Each arm of a drone plugs into a socket on the body. This part holds it there, and is worked by hand, often in gloves, at every trip.

Measured outward from the socket's mouth, in mm:
- Socket thread, male M45 × 1.5: −10 to 0.
- Arm's flange, 43 across: 0 to 2.5.
- Wave spring, 43.2 across, pressed flat with 150 N: 2.5 to 3.
- Behind that the arm is 40 across, with 24 shallow dimples round it at 5.5.
- Two M3 ball plungers, 5 long, have to click into those dimples.
- The body's skin ends at −16 and may creep 1.5 outward.

The arm's spigot carries the 51 N m of bending; this part keeps the flange shut against vibration. It works in rain and dust. The yearly need is 720.

The job is a captive nut: a thread at one end, a lip at the other that pulls on the arm's flange through the spring. It is turned from 6061 bar and anodised against wear and weather.

The lip is 5 mm thick with a 40.3 mm bore, so it runs freely on the arm but can't pass the flange. Two opposite M3 holes through it take the ball plungers, right over the dimples. The thread is 11 mm long, and a 4 mm relief behind it lets the tool run out.

At 20 mm long, the collar ends 12 mm behind the mouth when tight. That leaves 4 mm to the body's skin, more than the skin can creep.

The outside is 51 mm, a good handful. Twenty-four milled flutes give grip; they are only 0.6 mm deep, which leaves 2.4 mm of wall over the thread.

The model, in OpenSCAD:

```openscad
// Collar. z runs outward from its threaded end, which lies at -12 from the socket's mouth when tight.

$fn = 96;

PIN_L = 6;
LEAD_IN = 0.4;

TUBE_D = 40;
THREAD_D = 45;
COLLAR_D = 51;
COLLAR_L = 20;
COLLAR_LIP = 5;
FLUTES = 24;
FLUTE_D = 4;
FLUTE_DEPTH = 0.6;
FLUTE_FROM = 5;

// Drill a hole that enters at the origin and runs against z.
module drilled(d, depth) {
    translate([0, 0, -depth]) cylinder(d = d, h = depth + 2);
}

// The place on a turned piece's side, with z pointing out of it.
module radial(r, z, angle = 0) {
    rotate([0, 0, angle]) translate([r, 0, z]) rotate([0, 90, 0]) children();
}

COLLAR_LIP_Z = COLLAR_L - COLLAR_LIP;
COLLAR_RELIEF = [THREAD_D + 0.4, 4];
COLLAR_BORE = TUBE_D + 0.3;
COLLAR_OUTSIDE = [
    [COLLAR_D / 2 - LEAD_IN, 0],
    [COLLAR_D / 2, LEAD_IN],
    [COLLAR_D / 2, COLLAR_L - 1],
    [COLLAR_D / 2 - 1, COLLAR_L]
];

relief_r = COLLAR_RELIEF[0] / 2;
relief_z = COLLAR_LIP_Z - COLLAR_RELIEF[1];
inside = [
    [COLLAR_BORE / 2, COLLAR_L],
    [COLLAR_BORE / 2, COLLAR_LIP_Z],
    [relief_r, COLLAR_LIP_Z],
    [relief_r, relief_z],
    [THREAD_D / 2, relief_z],
    [THREAD_D / 2, 0]
];

module flutes() {
    for (k = [0 : FLUTES - 1])
        rotate([0, 0, (k + 0.5) * 360 / FLUTES])
            translate([COLLAR_D / 2 + FLUTE_D / 2 - FLUTE_DEPTH, 0, FLUTE_FROM])
                cylinder(d = FLUTE_D, h = COLLAR_L);
}

module collar() {
    difference() {
        rotate_extrude($fn = 192) polygon(concat(COLLAR_OUTSIDE, inside));
        flutes();
        // for the ball plungers
        for (angle = [0, 180])
            radial(COLLAR_D / 2, COLLAR_L - COLLAR_LIP / 2, angle) drilled(3, PIN_L + 1);
    }
}

collar();
```
